- A cloth cover for the thumb on a light glove that the wearer's sound hand uses to lead an exercise.
- The glove's palm has a hole of 28 x 20 mm, its long side along the thumb. The stall is sewn on round this hole, and the thumb passes through it.
- The thumb is an adult's, about 65 mm round, and its tip stays free for touch.
- No load beyond putting on and taking off.
- The glove is packed flat, so the stall must fold against the palm.
- The maker needs 20,000 a year and is short of sewing time.

Because the glove is packed flat, I make the stall a flattened sleeve: 32 mm wide, 10 mm high and 52 mm long. In 1 mm neoprene it measures 69 mm round inside, which leaves 4 mm for a 65 mm thumb. Cloth this thin folds against the palm without a lump.

One wall has the 28 x 20 mm hole that matches the glove's. It starts 3 mm from the heel, which leaves 21 mm of closed sleeve ahead of it, round the thumb. The front end is open for the thumb's tip.

The heel would otherwise gape behind the hole. A flap 20 mm wide, cut in one with the sleeve, folds down behind it, which saves a separate piece. If it only hung straight down, its free edge would end 1 mm behind the opposite wall with nothing to hold it, and the heel would stay open. So the edge turns in to meet the heel edge of that wall, and a 20 mm zigzag seam joins the two. It costs a little sewing time, and leaves 5 mm open at each side, too little for a thumb. The sleeve's own seam runs along the wall opposite the hole, away from the stitches round it. The blank is cut on a steel-rule die, hole included.

The model, in CadQuery:

```python
"""Thumb stall."""

import cadquery as cq

SLIT_W = 0.6
STALL = (32, 52, 10)
STALL_T = 1
THUMB_HOLE, STALL_HEEL = (20, 28), 17  # stall and palm are sewn together round this hole


def loop(width, height, thickness, length):
    """A cloth sleeve about y."""
    return (
        cq.Workplane("XZ")
        .slot2D(width, height)
        .slot2D(width - 2 * thickness, height - 2 * thickness)
        .extrude(-length)
    )


width, length, height = STALL

slit = cq.Workplane("XY").box(SLIT_W, 2 * length, height).translate((0, 0, -height / 2))
thumb_hole = (
    cq.Workplane("XY", origin=(0, STALL_HEEL, height / 2))
    .slot2D(THUMB_HOLE[1], THUMB_HOLE[0], 90)
    .extrude(-STALL_T)
)

# a flap folds down behind the heel and turns in; its free edge is sewn to the opposite wall
flap = (
    cq.Workplane("YZ")
    .workplane(offset=-THUMB_HOLE[0] / 2)
    .slot2D(height, 4 * STALL_T, 90)
    .slot2D(height - 2 * STALL_T, 2 * STALL_T, 90)
    .extrude(THUMB_HOLE[0])
    .cut(cq.Workplane("XY").box(width, height, 2 * height, centered=(True, False, True)))
)

result = loop(width, height, STALL_T, length).cut(slit).cut(thumb_hole).union(flap)
```
